We need the fixed half of a drone arm's fold, 18,000 a year. Datum: the fold on the arm's axis; x outward, y towards the pivot, z up.

- Inner tube: eight-sided, 35 mm across flats, ending at x = −15. M3 threads at x = −54 and −24, in its top flat and in the flats 135° either way.
- Moving half: M5 upright pivot at (0, 27), through a knuckle 30 mm high and 11 mm across. Its half-round body, 34.1 mm in diameter and widening to 34.9 mm, fills the −y side from x = 0 to 35. It folds 113° towards +y, and its heel then stops against you at y = 21, 8 to 15 mm inboard of the pivot.
- Locking sleeve: slides on from outside; 5° cone, 40.8 mm at x = 20, 38.4 mm at x = 34.
- Clip: 4 mm upright pin at (0, −30), knuckles 16.2 mm apart.

Keep a 28 mm bore for leads. Rotor thrust is 114 N upward at x = 382. It gets wet, dusty and knocked.

The thrust bends the fold with 114 × 0.382 = 44 N m. If the two lugs carried that alone, each would see 44/0.035 = 1.3 kN. So a half-round tongue on the other side shares it: the sleeve's cone wedges the tongue against the moving half.

Lugs, socket, tongue and clip mount in one piece call for moulding. PA6-GF30 gives the stiffness and does not corrode. The lugs are 4.5 mm thick, pocketed to ribs, and a 3 mm web ties them together at x = −20, clear of the heel's swing.

A moulded socket needs draft, which would leave the tube loose at the mouth. Eight lands 6 mm wide therefore run parallel at 35.1 mm across, and epoxy fills the space between them. Six 3.2 mm holes take the screws, on flat seats.

A small flat at y = 21 meets the heel. The bore stays above 33 mm, so the leads pass freely.

The model, in CadQuery:

```python
"""Inner hinge. Socket on the inner arm, two ribbed lugs for the pivot, one for the clip, and the tongue that the sleeve locks."""

import math
import cadquery as cq

DRAFT = 1
INNER_AF = 35
SOCKET_D, SOCKET_MOUTH_D, SOCKET_FROM, SOCKET_FLOOR, SOCKET_SEAT = 42, 44, -64, -15, 20.5
SOCKET_FIT, SOCKET_LAND_W = INNER_AF + 0.1, 6  # the tube lies on eight parallel lands, with epoxy between them
SCREW_XS, SCREW_TURNS = (-54, -24), (0, 135, 225)  # along the arm, and round it from the top
PIVOT_Y, PIVOT_D, KNUCKLE_D, KNUCKLE_H = 27, 5, 11, 30
LUG_T, LUG_R = 4.5, 8
LUG_BACK, LUG_WEB_T = -20, 3  # the pivot shares the arm's bending with the tongue, so a web ties the lugs together, behind the heel's swing
HEEL_FROM = 8
HEEL_TO = 15
TONGUE_L, TONGUE_BORE = 34, 34.2
CONE_FROM, CONE_TIP_D, CONE_ANGLE = 20, 38.4, 5  # the sleeve wedges the tongue on to the outer hinge
CLIP_Y = -30
CLIP_LUG_H = 16
CLIP_PIN_D = 4


def sin(angle):
    return math.sin(math.radians(angle))


def cos(angle):
    return math.cos(math.radians(angle))


def tan(angle):
    return math.tan(math.radians(angle))


def polar(r, angle):
    return (r * cos(angle), r * sin(angle))


def octagon(across):
    return [polar(across / 2 / cos(22.5), 22.5 + 45 * k) for k in range(8)]


def hull(circles, z=0):
    """A belt round circles (x, y, r), listed anticlockwise."""
    touch = lambda c, a: (c[0] + c[2] * cos(a), c[1] + c[2] * sin(a))
    pairs = list(zip(circles, circles[1:] + circles[:1]))
    ways = [math.degrees(math.atan2(q[1] - p[1], q[0] - p[0]) - math.acos((p[2] - q[2]) / math.dist(p[:2], q[:2]))) for p, q in pairs]
    belt = cq.Workplane("XY", origin=(0, 0, z)).moveTo(*touch(circles[0], ways[0]))
    for (p, q), a, b in zip(pairs, ways, ways[1:] + ways[:1]):
        belt = belt.lineTo(*touch(q, a)).threePointArc(touch(q, a + (b - a) % 360 / 2), touch(q, b))
    return belt.close()


def turned_x(profile):
    """Revolves (x, r) points about x."""
    return cq.Workplane("XY").polyline(profile).close().revolve(360, (0, 0, 0), (1, 0, 0))


def flared(plane, length, width, height, angle):
    """A block that widens by an angle on all sides as it rises from the plane."""
    grow = 2 * height * tan(angle)
    return (
        cq.Workplane(plane)
        .rect(length, width)
        .workplane(offset=height)
        .rect(length + grow, width + grow)
        .loft(ruled=True)
    )


def both_sides(half):
    return half.union(half.mirror("XY"))


def round_arm(turn):
    """Outward from the arm's axis, so many degrees round from the top."""
    return cq.Vector(0, -sin(turn), cos(turn))


def seat_plane(turn, x=0):
    return cq.Plane(cq.Vector(x, 0, 0) + round_arm(turn) * SOCKET_SEAT, (1, 0, 0), round_arm(turn))


def cone_at(x):
    return (x, CONE_TIP_D / 2 + (TONGUE_L - x) * tan(CONE_ANGLE))


LOCK_CONE = [cone_at(CONE_FROM), cone_at(TONGUE_L)]
LUG_Z0 = KNUCKLE_H / 2 + 0.1
LUG_Z1 = LUG_Z0 + LUG_T
LUG_GAP = [(y, side * (KNUCKLE_H / 2 + 0.05 + (y - PIVOT_Y + KNUCKLE_D / 2) * tan(0.6))) for y, side in ((0, 1), (0, -1), (60, -1), (60, 1))]
TONGUE_INSIDE = [(0, 0), (TONGUE_L, 0), (TONGUE_L, TONGUE_BORE / 2 + 0.4), (0, TONGUE_BORE / 2)]

r, mouth, deep = SOCKET_D / 2, SOCKET_MOUTH_D / 2, SOCKET_FLOOR - SOCKET_FROM

# tongue
hinge = turned_x([(0, 0), (TONGUE_L, 0), LOCK_CONE[1], LOCK_CONE[0], (0, LOCK_CONE[0][1] + 0.2)])
hinge = hinge.cut(
    cq.Workplane("XY", origin=(0, 0, -30))
    .polyline([(0, -0.2), (TONGUE_L + 1, -0.7), (TONGUE_L + 1, 30), (0, 30)])
    .close()
    .extrude(60)
)
hinge = hinge.cut(turned_x(TONGUE_INSIDE))

# socket
hinge = hinge.union(
    turned_x([(SOCKET_FROM, 0), (0, 0), (0, r), (-HEEL_TO - 2, r), (SOCKET_FROM + 3, mouth), (SOCKET_FROM + 2, mouth + 0.7), (SOCKET_FROM, mouth + 0.7)])
)
heel_plane = cq.Plane((-(HEEL_FROM + HEEL_TO) / 2, r, 0), (1, 0, 0), (0, -1, 0))
hinge = hinge.union(flared(heel_plane, HEEL_TO - HEEL_FROM + 1, 12, 2, 10))  # a flat for the heel
seat_from, seat_to = SOCKET_FROM + 5, SOCKET_FLOOR - 4
for turn in SCREW_TURNS:  # seats for the screws
    hinge = hinge.cut(flared(seat_plane(turn, (seat_from + seat_to) / 2), seat_to - seat_from, 12, 2, 50))

# lugs for the pivot
lug = hull([(0, PIVOT_Y, LUG_R), (LUG_BACK + 3, PIVOT_Y + 2, 3), (LUG_BACK + 2, 6, 2), (-6, 6, 2)], LUG_Z0 - 1).extrude(LUG_T + 1, taper=DRAFT)
gap = cq.Workplane("YZ", origin=(LUG_BACK - 4, 0, 0)).polyline(LUG_GAP).close().extrude(40)
web = (
    cq.Workplane("ZX", origin=(LUG_BACK + LUG_WEB_T / 2, r / 2, 0))
    .rect(2 * (LUG_Z0 + 1), LUG_WEB_T)
    .extrude(PIVOT_Y + 2 - r / 2, taper=DRAFT)
)
hinge = hinge.union(both_sides(lug).cut(gap).union(web))
for a, near, far in ((172, 6.5, 13.5), (205, 6.5, 13.5), (238, 6.5, 13), (241, 14.5, 20.5)):  # pockets between the ribs
    window = [polar(*p) for p in ((near, a - 10), (far, a - 12), (far, a + 12), (near, a + 10))]
    pocket = cq.Workplane("XY", origin=(0, PIVOT_Y, -LUG_Z1 - 1)).polyline(window).close().extrude(3.5, taper=2)
    hinge = hinge.cut(pocket).cut(pocket.mirror("XY"))

# round boss
hinge = hinge.union(cq.Workplane("XY", origin=(sum(SCREW_XS) / 2, 0, SOCKET_SEAT - 1.5)).circle(13 / 2).extrude(3.5, taper=3))

# lug for the clip
clip_lug = cq.Workplane("XY", origin=(0, CLIP_Y, 0)).circle(11 / 2).extrude(CLIP_LUG_H / 2, taper=DRAFT)
clip_rib = hull([(-2, CLIP_Y, 2.25), (-4, 2.5 - r, 2.25)]).extrude(CLIP_LUG_H / 2, taper=DRAFT)
hinge = hinge.union(both_sides(clip_lug)).union(both_sides(clip_rib))

# pin holes
hinge = hinge.cut(cq.Workplane("XY", origin=(0, CLIP_Y, -r)).circle((CLIP_PIN_D + 0.1) / 2).extrude(2 * r))
hinge = hinge.cut(cq.Workplane("XY", origin=(0, PIVOT_Y, -LUG_Z1)).circle((PIVOT_D + 0.1) / 2).extrude(2 * LUG_Z1))

# bore for the tube
hinge = hinge.cut(
    cq.Workplane("YZ", origin=(SOCKET_FLOOR, 0, 0))
    .polyline(octagon(SOCKET_FIT))
    .close()
    .workplane(offset=-deep)
    .polyline(octagon(SOCKET_FIT + 2 * deep * tan(0.5)))
    .close()
    .loft(ruled=True)
)
land = (
    cq.Workplane("XZ")
    .polyline([(SOCKET_FLOOR, SOCKET_FIT / 2), (SOCKET_FROM + 2, SOCKET_FIT / 2), (SOCKET_FROM + 0.3, SOCKET_FIT / 2 + 0.5), (SOCKET_FLOOR, SOCKET_FIT / 2 + 0.5)])  # with a lead-in
    .close()
    .extrude(SOCKET_LAND_W / 2, both=True)
)
for turn in range(0, 360, 45):
    hinge = hinge.union(land.rotate((0, 0, 0), (1, 0, 0), turn))
hinge = hinge.cut(turned_x([(SOCKET_FLOOR, 0), (0, 0), (0, 16.8), (SOCKET_FLOOR, 17)]))

# screw holes
for turn in SCREW_TURNS:
    hinge = hinge.cut(cq.Workplane(seat_plane(turn)).pushPoints([(x, 0) for x in SCREW_XS]).circle(3.2 / 2).extrude(-5))

result = hinge
```
